- One half of a toy rover's gearbox housing; 50,000 a year.
- Datum: hinge axis on the joint plane; u, v in side view, y into this half (mm).
- Other half: same outline, with a lip 1.4 long. Its floor has a notch, 6.7 wide at u −54, from the joint to y −16.3; a battery socket fills it from y −11.2 on. Shut the rest.
- Toothed sector on the hinge axis: 8 wide, centred on the joint plane, out to radius 19, from −120° to 30° (from +u toward +v). The rear arm's worm, 15.5 across and 24 from the hinge, meets it through the rim. The sector's skirt, out to radius 16.95, runs on to y 7 under this half's wall.
- Motor: can 20 across at (−15.3, 31.3), front face y 8.5; centre it and hold it down.
- Steel pins, 2 × 16 ± 0.5: (−13.1, 18.7), (−22.3, 9.6), (−17.8, −2.7), ending at y 21.6, 18.6, 15.6. Their gears end at y 18, 15, 12.
- Shaft bush: 8.4, y 24.4 to 34.4.
- Rear arm's jaws: 13.35 slots round the hinge, y 38.3 to 42; 66 N. Its lid's cradles: 15.35 across, 2.1 thick, at y 31.3 and 36.6.
- Screws, 2.6: from the other half at (−35, 16.2), tube ending at y 11; from this side at (−65.4, 34.6) and (−68, 10), into bosses ending at y −11.
- Chassis screws, vertical: u −72, −44, −25.5; y 34.3, v 0.6 to 2.6.
- Two handle necks, 4 across: u −58, −13.7, through the roof.

Everything inside is placed from one wall, so I mould the shell in ABS, 1.8 mm thick, with all features drawing square to the joint.

- A step in the rim, half the wall wide and 1.6 mm deep, takes the other half's lip.
- Each gear pin has a blind 2 mm bore, 0.8 mm deeper than a nominal pin needs, since pins may be 0.5 mm too long. The first pin reaches past the hump's wall, so its boss shows outside.
- Two curved cheeks centre the motor's can. Their ledge stops 0.25 mm from its front face.
- The trunnion is 13 mm across and hollow for the bush. Over 3.5 mm of jaw, 66 N gives a mean pressure of 66 / (13 × 3.5) = 1.45 MPa.
- Two screw tubes reach 11 mm past the joint, so short screws do.
- Three slotted ears take the chassis screws, and half-round notches close on the handle's necks.

CAD program (CadQuery, mm):

```python
"""Far shell; the near shell is the other half.

x and y are the brief's u and v. The shell is built with z along the brief's y and mirrored at the end, so the finished part's z is -y.
"""

import cadquery as cq
from math import acos, atan2, cos, degrees, dist, radians, sin, tan

WALL = 1.8
RIB = 1.1
DRAFT, SLIM = 1, 0.6  # degrees: walls; bosses, ribs and bores
PLAY = 0.25  # in moulded running fits
SIDE_Y = 42
FLOOR_OUT = -1
BODY = [(-77.9, FLOOR_OUT), (-35, FLOOR_OUT), (-31, -5), (-31, -12), (-27, -16.3), (15.4, -16.3, 15), (15.4, 15.4, 15),
        (-20.3, 15.4), (-33, 27.6), (-32.5, 42.6), (-67.5, 42.6), (-77.9, 35.3)]
HUMP_BACK, HUMP_TOP, SPINE_TOP = 1.3, 46, 43.7
HUMP = [(-40, 10), (HUMP_BACK, 10), (HUMP_BACK, HUMP_TOP, 14), (-28.2, HUMP_TOP), (-34.2, 40), (-40, 40)]
SPINE = [(-79, 5), (-37, 5), (-34, 41.5), (-36, SPINE_TOP), (-67.8, SPINE_TOP), (-79, 36)]
BODY_Y, BODY_EDGE, HUMP_Y, HUMP_EDGE, SPINE_Y, SPINE_EDGE = 27, 4, 20.5, 1.5, 10, 0.7
BARREL_R, BARREL_Y = 19, 23
FINS = [(26.7, -55.3), (24.4, -52.9), (22.1, -50.5)]  # v and rear end of the side ribs
HANDLE_NECK = 4
HANDLE_FEET = [(-58, 45.8, SPINE_TOP), (-13.7, 48.4, HUMP_TOP)]  # u, top of the pad, the roof that it stands on
NEAR_WELL = (-35, 16.2)
FAR_WELLS, FAR_WELL_D = [(-65.4, 34.6), (-68, 10)], 6.2
JOINT_Y, RABBET, CUP_H = 11, 1.4, 1.2  # where the wells meet their bosses; the step in the shells' rim; the cup that centres a boss
TRUNNION_D, COLLAR_D, COLLAR_Y, BUSH_D = 13, 15, 38, 8.4
EAR_U, CHASSIS_EAR_U = (-72, -25.5), -44  # ears for the tray's screws and for the chassis' own
EAR_Y, EAR_V, EAR_T, EAR_HALF = 34.3, 0.6, 2, 3.8
MOTOR_AT, MOTOR_FACE_Y = (-15.3, 31.3), 8.5
CAN_D = 20
FINE, MOTOR_PINION, FINE_PINION, FINE_WHEEL = 0.5, 9, 10, 42
LAST, LAST_PINION, LAST_WHEEL = 0.6, 10, 50
LEVEL = 3
FIRST_STAGE, STAGE = (FINE * (pinion + FINE_WHEEL) / 2 for pinion in (MOTOR_PINION, FINE_PINION))
LAST_STAGE = LAST * (LAST_PINION + LAST_WHEEL) / 2
FIRST_TOP_Y = 18
DOWEL_D = 2
DOWEL_SEAT = 3.4
DOWEL_ROOM = 0.8
BUSH_Y = 23.4
BUSH_FLANGE = 1.6
BUSH_L = 10
BUSH_END = BUSH_Y + BUSH_FLANGE + BUSH_L
SECTOR_W = 8
SECTOR_FROM = -120
SECTOR_TO = 30
SWITCH_AT = (-43.3, 29.2)
BOARD_Y = -17.6
BOARD_T = 1.6
BATTERY_SOCKET = (-10.7, 23.2)
SOCKET_U, SOCKET_W, SOCKET_H = SWITCH_AT[0] + BATTERY_SOCKET[0], 5.9, 4.8
SCREW_D = 2.6
BOSS_D = 5.4
PILOT, CLEAR = 0.8, 0.3  # pilot hole as a share of the screw; what a through hole is wider


def polar(r, angle, about=(0, 0)):
    return about[0] + r * cos(radians(angle)), about[1] + r * sin(radians(angle))


def bearing(a, b):
    """Direction from a to b, in degrees."""
    return degrees(atan2(b[1] - a[1], b[0] - a[0]))


def lean(height, draft=DRAFT):
    return abs(height) * tan(radians(draft))


def rect(x0, x1, y0, y1):
    return [(x0, y0), (x1, y0), (x1, y1), (x0, y1)]


def contour(points, inset=0.0):
    """The closed line through (x, y) or (x, y, corner radius), moved inward by inset."""
    spots = [cq.Vector(p[0], p[1]) for p in points]
    sense = 1 if sum(a.cross(b).z for a, b in zip(spots, spots[1:] + spots[:1])) > 0 else -1
    corners = []
    for point, before, spot, after in zip(points, spots[-1:] + spots, spots, spots[1:] + spots[:1]):
        a, b = (spot - before).normalized(), (after - spot).normalized()
        turn = atan2(a.cross(b).z, a.dot(b))
        tip = spot + cq.Vector(-a.y - b.y, a.x + b.x) * (sense * inset / (1 + a.dot(b)))
        if len(point) > 2 and point[2]:
            r = max(point[2] - inset * sense * (1 if turn > 0 else -1), 0.2)
            leg = r * tan(abs(turn) / 2)
            corners.append((tip - a * leg, tip + (b - a).normalized() * (r / cos(turn / 2) - r), tip + b * leg))
        else:
            corners.append((tip,))
    edges = []
    for corner, following in zip(corners, corners[1:] + corners[:1]):
        if len(corner) == 3:
            edges.append(cq.Edge.makeThreePointArc(*corner))
        edges.append(cq.Edge.makeLine(corner[-1], following[0]))
    return cq.Wire.assembleEdges(edges)


def stack(points, *levels):
    """A solid through (z, inset) levels of an outline: its drafts and chamfers."""
    wires = [contour(points, inset).moved(cq.Location((0, 0, z))) for z, inset in levels]
    return cq.Workplane(obj=cq.Solid.makeLoft(wires, True))


def drafted(outline, z0, z1, draft=DRAFT):
    """A pad or pocket that has the outline at z0 and narrows toward z1."""
    return stack(outline, (z0, 0), (z1, lean(z1 - z0, draft)))


def across(points, y0, y1):
    """A side view (x, z) carried across from y0 to y1."""
    return cq.Workplane("XZ", origin=(0, y0, 0)).polyline(points).close().extrude(y0 - y1)


def turned(points, arc=360, start=0):
    """A section (r, z) revolved about z."""
    solid = cq.Workplane("XZ").polyline(points).close().revolve(arc, (0, 0, 0), (0, 1, 0))
    return solid.rotate((0, 0, 0), (0, 0, 1), start) if start else solid


def post(d, z0, z1, at=(0, 0), draft=SLIM):
    """A round boss or hole that is d across at z0 and narrows toward z1."""
    return turned([(0, z0), (d / 2, z0), (d / 2 - lean(z1 - z0, draft), z1), (0, z1)]).translate((*at, 0))


def boss(d, z0, z1, at=(0, 0)):
    """A round boss that is d across at its tip z1 and widens toward its root z0."""
    return post(d + 2 * lean(z1 - z0, SLIM), z0, z1, at)


def bore(d, z0, z1, at=(0, 0)):
    return cq.Workplane(origin=(*at, z0)).circle(d / 2).extrude(z1 - z0)


def cross_bore(d, u, y0, y1):
    """A round hole along the brief's v, centred on the joint plane."""
    return cq.Workplane("XZ", origin=(u, y0, 0)).circle(d / 2).extrude(y0 - y1)


def cup(z, way, at):
    """A rim on the end of a screw well, with a lead-in, that centres the boss which the screw enters."""
    inner, outer, top = BOSS_D / 2 + 0.08, BOSS_D / 2 + RIB, z + way * CUP_H
    section = [(inner, z), (outer, z), (outer - 0.03, top), (inner + 0.35, top), (inner + 0.02, top - way * 0.4)]
    return turned(section).translate((*at, 0))


def blind_hole(d, mouth, floor, at=(0, 0), draft=0):
    """A round hole with a lead-in."""
    r, way = d / 2, 1 if floor > mouth else -1
    section = [(0, mouth), (r + 0.3, mouth), (r, mouth + 0.3 * way), (r - lean(floor - mouth, draft), floor), (0, floor)]
    return turned(section).translate((*at, 0))


def pilot(screw, mouth, floor, at=(0, 0)):
    """The hole for a tapping screw."""
    return blind_hole(screw * PILOT + 0.06, mouth, floor, at, SLIM)


FIRST_AT = polar(FIRST_STAGE, -80, MOTOR_AT)
SECOND_AT = polar(STAGE, 225, FIRST_AT)
REACH = dist(SECOND_AT, (0, 0))
THIRD_AT = polar(LAST_STAGE, bearing((0, 0), SECOND_AT) + degrees(acos((REACH**2 + LAST_STAGE**2 - STAGE**2) / (2 * REACH * LAST_STAGE))))
TRAIN = [(at, top, top + 0.2 + DOWEL_SEAT)
         for at, top in ((FIRST_AT, FIRST_TOP_Y), (SECOND_AT, FIRST_TOP_Y - LEVEL), (THIRD_AT, FIRST_TOP_Y - 2 * LEVEL))]


def housing_form(wall=0.0):
    """Body, hump, spine and hinge barrel of half the housing; with wall, the room inside them."""
    foot = -1 if wall else 0

    def faceted(points, half, edge):
        levels = [(foot, wall - lean(foot)), (half - edge - 0.4 * wall, wall + lean(half - edge)), (half - wall, lean(half - edge) + edge + 0.4 * wall)]
        return stack(points, *levels) if edge > 0.6 * wall else stack(points, levels[0], (half - wall, wall + lean(half)))

    crown = BARREL_R - 0.3
    barrel = turned([(0, foot), (BARREL_R - wall, foot), (crown - wall, crown - 0.4 * wall), (2 * crown - BARREL_Y - 0.4 * wall, BARREL_Y - wall), (0, BARREL_Y - wall)])
    return (
        faceted(BODY, BODY_Y, BODY_EDGE)
        .add(faceted(HUMP, HUMP_Y, HUMP_EDGE))
        .add(faceted(SPINE, SPINE_Y, SPINE_EDGE))
        .add(barrel)
    )


def rim_form(*levels):
    """The housing's outline near the parting, through (z, inset) levels."""
    form = turned([(0, levels[0][0]), *((BARREL_R - inset, z) for z, inset in levels), (0, levels[-1][0])])
    for points in (BODY, HUMP, SPINE):
        form = form.add(stack(points, *levels))
    return form


def rim_notches():
    """What is cut from the rim of both shells: the sector's window, the worm's way, the handle's necks."""
    edge, span = (SECTOR_W + PLAY) / 2, SECTOR_TO - SECTOR_FROM
    window = turned(rect(16, 20, -2, edge), span + 0.8, SECTOR_FROM - 0.4)
    worm_way = turned([(16.2, -2), (20, -2), (20, edge + 3.4), (17.9, edge + 1.2), (16.2, edge + 1.1)], span - 12, SECTOR_FROM + 6)
    notches = window.union(worm_way)
    for u, top, roof in HANDLE_FEET:
        notches = notches.add(cross_bore(HANDLE_NECK + PLAY, u, roof - WALL - 1, top + 1))
    return notches


def trunnion_bore():
    """The seat of a bush."""
    return boss(BUSH_D + PLAY, BODY_Y - WALL - 1, BUSH_END)


def well_hole(at, d):
    return boss(d - 2 * lean(BODY_Y + JOINT_Y, SLIM), BODY_Y + 0.1, WALL - JOINT_Y, at)


def well_features(at, d):
    """A screw well that reaches past the parting: its tube, and the holes in it."""
    tube = post(d + 2 * RIB + 0.2, BODY_Y - 1, -JOINT_Y, at).union(cup(-JOINT_Y, -1, at))
    return tube, [well_hole(at, d), bore(SCREW_D + CLEAR, -JOINT_Y, WALL - JOINT_Y, at)]


def housing_shell():
    """What the two shells share."""
    shell = cq.Workplane().union(housing_form())
    # Pads under the handle, and the bar between them
    for (u, top, roof), half, edge in zip(HANDLE_FEET, (4.7, 5.3), (1.2, 1.7)):
        pad = [(u - half, roof - 1), (u + half, roof - 1), (u + half, top - 1), (u + half - 1, top), (u - half + 0.5, top), (u - half, top - 0.5)]
        shell = shell.union(stack(pad, (0, 0), (half - edge + 0.6, 0.07), (half + 0.4, 0.8)))
    shell = shell.union(stack(rect(-43, -35.5, SPINE_TOP - 1.5, SPINE_TOP + 1.5), (0, 0), (1, 0.02), (1.6, 0.6)))
    shell = shell.cut(housing_form(WALL))
    # Round cover over the motor's end
    cover = turned([(0, -0.5), (7.3, -0.5), (7.3, 0.4), (5.4, 3), (4.2, 3), (3.9, 2.5), (3.6, 2.9), (0, 2.9)])
    cover_room = turned([(0, -WALL - 0.5), (5.2, -WALL - 0.5), (5.15, -0.3), (4.1, 1.1), (0, 1.1)])
    shell = shell.union(cover.translate((*MOTOR_AT, HUMP_Y))).cut(cover_room.translate((*MOTOR_AT, HUMP_Y)))
    # Three ribs along the side and round the front corner
    for v, end in FINS:
        fin = [(-77.4, 22.9), (-77.3, 24.4), (-73.9, BODY_Y + 0.8), (end - 0.6, BODY_Y + 0.8), (end, BODY_Y - 0.2), (-73.3, BODY_Y - 0.4)]
        shell = shell.union(across(fin, v - 0.6, v + 0.6))
    # Trunnion for the rear arm
    shell = shell.union(boss(COLLAR_D, BODY_Y - 0.5, COLLAR_Y)).union(boss(TRUNNION_D, COLLAR_Y, SIDE_Y - 0.2))
    shell = shell.cut(trunnion_bore()).cut(boss(BUSH_D + 1.4, SIDE_Y, BUSH_END))
    # Slotted ears for the screws of chassis and tray, with a lead-in for the chassis' bosses
    for u, root in ((EAR_U[0], BODY_Y - BODY_EDGE + 0.3), (CHASSIS_EAR_U, BODY_Y - BODY_EDGE + 0.3), (EAR_U[1], BODY_Y - 0.5)):
        front, back, under, top = u - EAR_HALF, u + EAR_HALF, EAR_V - 0.1, EAR_V + EAR_T + 0.1
        ear = [(front, under), (back, under), (back, top), (front + 1, top), (front, top - 0.6)]
        shell = shell.union(drafted(ear, root, EAR_Y + 2.7, SLIM))
        slot = (SCREW_D + CLEAR) / 2
        shell = shell.cut(across([(u - slot, EAR_Y - slot), (u + slot, EAR_Y - slot), (u + slot + 0.1, EAR_Y + 3), (u - slot - 0.1, EAR_Y + 3)], -1, 4))
    return shell.cut(housing_form(WALL).first()).cut(rim_notches())


# Its outside mirrors the near shell
inside, hump_inside = BODY_Y - WALL + 0.3, HUMP_Y - WALL + 0.3

# centre the motor's front end and hold it down
r, ledge, lip = CAN_D / 2 + 0.05, MOTOR_FACE_Y + PLAY, MOTOR_FACE_Y - 3
cheeks = turned(
    [(r - 1, hump_inside), (r + 1.5, hump_inside), (r + 1.3, lip), (r + 0.3, lip), (r + 0.02, lip + 0.5), (r, ledge), (r - 0.85, ledge)]
).intersect(drafted(rect(-CAN_D, CAN_D, -2.8, 6.6), hump_inside, lip))

shell = housing_shell()
# The step for the near shell's lip, and a tongue that shuts the notch beside the battery socket
shell = shell.cut(rim_form((0, WALL / 2 - 0.03), (RABBET + 0.2, WALL / 2)))
tongue = rect(SOCKET_U - SOCKET_W / 2 - 0.2, SOCKET_U + SOCKET_W / 2 + 0.2, FLOOR_OUT + 0.05, FLOOR_OUT + WALL)
shell = shell.union(drafted(tongue, RABBET + 0.2, BOARD_Y + BOARD_T + SOCKET_H + 0.3, SLIM))
# Seats of the gear pins; the first one stands out of the hump
shell = shell.union(boss(4.4, HUMP_Y - 0.5, TRAIN[0][2] + DOWEL_ROOM + 1.2, FIRST_AT))
for (at, top, far), root in zip(TRAIN, (hump_inside, inside, inside)):
    shell = shell.union(boss(3.8, root, top + 0.2, at))
    shell = shell.cut(blind_hole(DOWEL_D, top + 0.2, far + DOWEL_ROOM, at))
shell = shell.union(cheeks.translate((*MOTOR_AT, 0)))
shell = shell.union(boss(BOSS_D, inside, JOINT_Y, NEAR_WELL))
shell = shell.cut(pilot(SCREW_D, JOINT_Y, inside - 0.5, NEAR_WELL))
for at in FAR_WELLS:
    tube, holes = well_features(at, FAR_WELL_D)
    shell = shell.union(tube)
    for hole in holes:
        shell = shell.cut(hole)

result = shell.mirror("XY")
```
